We need the large wheel of a gear stage inside a robot's wrist, with a ratio of about 8.7.

Its pinion has 13 teeth of module 1.75, a profile shift of +0.4 and a 24 mm face. The centre distance is 110.35 mm.

The wheel sits on a shaft with twelve module 4 teeth, cut with a profile shift of +0.4, that serve as a spline. Measured from the shaft's shoulder, their crests are 54.04 mm in diameter for the first 6.5 mm and 52 mm from there to 24 mm, where the seat ends. Another wheel turns 1.5 mm below the shoulder and reaches under yours.

The shaft takes 0.29 kNm rated and 0.71 kNm at peak. The stage runs in oil. Every kilogram here loads the whole arm. Our works can grind bores but not teeth. Plan for 1,000 a year.

Thirteen teeth times 8.7 gives 113. With a shift of −0.4 the two pitch circles need 110.25 mm, so the given centres leave 0.1 mm for run-out.

The wheel is turned from 16MnCr5, hobbed and case hardened. Since its flanks cannot be ground, the 54 mm pilot bore is, with the wheel held by its pitch circle. That trues the teeth to the shaft. The pilot is 7 mm long and pressed on the larger crests. Behind it the bore is broached to the shaft's own tooth form. At peak torque its twelve flanks bear about 44 MPa if they share evenly.

The 72 mm hub stands 2 mm below the 22 mm rim, so the rim clears the other wheel by 3.5 mm. Six 48 mm windows take out 1.9 kg and leave 15 mm between neighbours.

The part in FreeCAD (millimetres):

```python
"""First wheel 5."""

import math

import FreeCAD as App
import Part
from FreeCAD import Vector

Z = Vector(0, 0, 1)


def polar(r, angle):
    return Vector(r * math.cos(math.radians(angle)), r * math.sin(math.radians(angle)), 0)


BACKLASH = 0.025  # of the module, off each gear of a pair
PRESSURE_ANGLE = math.radians(20)


def tip(gear):
    module, teeth, shift = gear
    return module * (teeth + 2 + 2 * shift)


def flank(gear):
    """Radius and half angle of a tooth at its root and at three places up the involute."""
    m, z, shift = gear
    base, root = m * z / 2 * math.cos(PRESSURE_ANGLE), tip(gear) / 2 - 2.25 * m

    def involute(a):
        return math.tan(a) - a

    def half(r):
        middle = (math.pi / 2 + 2 * shift * math.tan(PRESSURE_ANGLE) - BACKLASH) / z
        return math.degrees(middle + involute(PRESSURE_ANGLE) - involute(math.acos(min(base / r, 1))))

    start = max(base, root + 0.1 * m)
    return [(r, half(r)) for r in (root, start, (start + tip(gear) / 2) / 2, tip(gear) / 2 + 0.01)]


def toothed(gear):
    """The outline of a spur gear; a tooth stands on +X."""
    teeth = gear[1]
    side, step, edges = flank(gear), 360 / teeth, []
    for k in range(teeth):
        rise = [polar(r, k * step - a) for r, a in side]
        fall = [polar(r, k * step + a) for r, a in side]
        edges += [
            Part.makeLine(rise[0], rise[1]),
            Part.Arc(rise[1], rise[2], rise[3]).toShape(),
            Part.Arc(rise[3], polar(side[3][0], k * step), fall[3]).toShape(),
            Part.Arc(fall[3], fall[2], fall[1]).toShape(),
            Part.makeLine(fall[1], fall[0]),
            Part.makeLine(fall[0], polar(side[0][0], (k + 1) * step - side[0][1])),
        ]
    return Part.Wire(edges)


def prism(gear, z0, z1):
    face = Part.Face(toothed(gear))
    face.translate(Vector(0, 0, z0))
    return face.extrude(Vector(0, 0, z1 - z0))


# module, teeth, shift
FIRST_WHEEL_5 = (1.75, 113, -0.4)
COUNTER_5 = (4, 12, 0.4)
WIDE = 22
BORE, CREST, PILOT, LONG = 45.5, 52, 54, 24  # of the spline
WHEEL_HUB, PILOT_LONG = 72, 7
CHAMFER = 0.5


def wheel_blank():
    """The turned wheel, with its seam in a gap between two teeth."""
    start = LONG - WIDE
    bore, pilot, hub, rim = BORE / 2, PILOT / 2, WHEEL_HUB / 2, tip(FIRST_WHEEL_5) / 2
    half = [
        (pilot, CHAMFER), (pilot + CHAMFER, 0),
        (hub - CHAMFER, 0), (hub, CHAMFER),
        (hub, start), (rim, start), (rim, LONG),
        (bore + CHAMFER, LONG), (bore, LONG - CHAMFER),
        (bore, PILOT_LONG), (pilot, PILOT_LONG),
    ]
    points = [Vector(r, 0, z) for r, z in half]
    blank = Part.Face(Part.makePolygon(points + points[:1])).revolve(Vector(0, 0, 0), Z, 360)
    return blank.rotated(Vector(0, 0, 0), Z, 180 / FIRST_WHEEL_5[1])


def splined():
    """What a broach takes out of the wheel's bore."""
    crest = Part.makeCylinder(CREST / 2 + 0.25, LONG + 2, Vector(0, 0, -1))
    crest = crest.rotated(Vector(0, 0, 0), Z, 180 / COUNTER_5[1])
    return crest.common(prism(COUNTER_5, -2, LONG + 2))


windows = [Part.makeCylinder(24, 26, polar(126 / 2, (k + 0.5) * 60) + Vector(0, 0, 1)) for k in range(6)]

wheel = wheel_blank()
wheel = wheel.cut(splined())
wheel = wheel.common(prism(FIRST_WHEEL_5, -1, LONG + 1))
for window in windows:
    wheel = wheel.cut(window)

result = wheel
Part.show(result)
```
